- Carries one pole of the DC supply from the link capacitor to the power module in a motor inverter.
- Capacitor terminal: M6 thread, on a block 14 mm wide.
- Module terminal: M5 thread, 36 mm away in a straight line.
- Both terminal faces lie at the same height, 9 mm above an earthed floor.
- The supply socket's copper tab is clamped on top at the capacitor's end, under the same M6 screw.
- Current: 87 A for long running, 174 A in bursts.
- The path should be short and wide, as the module switches fast.
- Sealed, dry space with vibration; 400 a year.

Both terminals are at one height, so a flat strap does the job with no bend. It is 14 mm wide, like the capacitor's block, with round ends, and 2 mm thick. That gives 28 mm²: 3.1 A/mm² for long running and 6.2 in bursts. Over 36 mm the resistance is about 0.022 milliohm, so even 174 A makes only 0.7 W.

The holes are 6.6 mm for the M6 end and 5.5 mm for the M5 end. That takes up small errors between the two bought parts, and the bar can't be fitted the wrong way round without it showing.

At 400 a year a stamping tool isn't worth its price, so the strap is laser-cut from copper sheet. Tumbling takes off the burrs, which would hold the joint faces apart.

The model, in CadQuery:

```python
"""Busbar."""

import cadquery as cq


def both_sides(x, y):
    return [(x, y), (-x, y)]


DC_TERMINALS, CAPACITOR_TERMINALS = both_sides(40, 26), both_sides(40, -10)
BAR_T = 2
BAR_W = 14


def strap(length, width, holes):
    """A flat conductor along +y with a hole at each end."""
    outline = (
        cq.Workplane("XY")
        .pushPoints([(0, length / 2)])
        .slot2D(length + width, width, 90)
    )
    for y, d in zip((0, length), holes):
        outline = outline.pushPoints([(0, y)]).circle(d / 2)
    return outline


def busbar_outline():
    return strap(DC_TERMINALS[0][1] - CAPACITOR_TERMINALS[0][1], BAR_W, (6.6, 5.5))


result = busbar_outline().extrude(BAR_T)
```
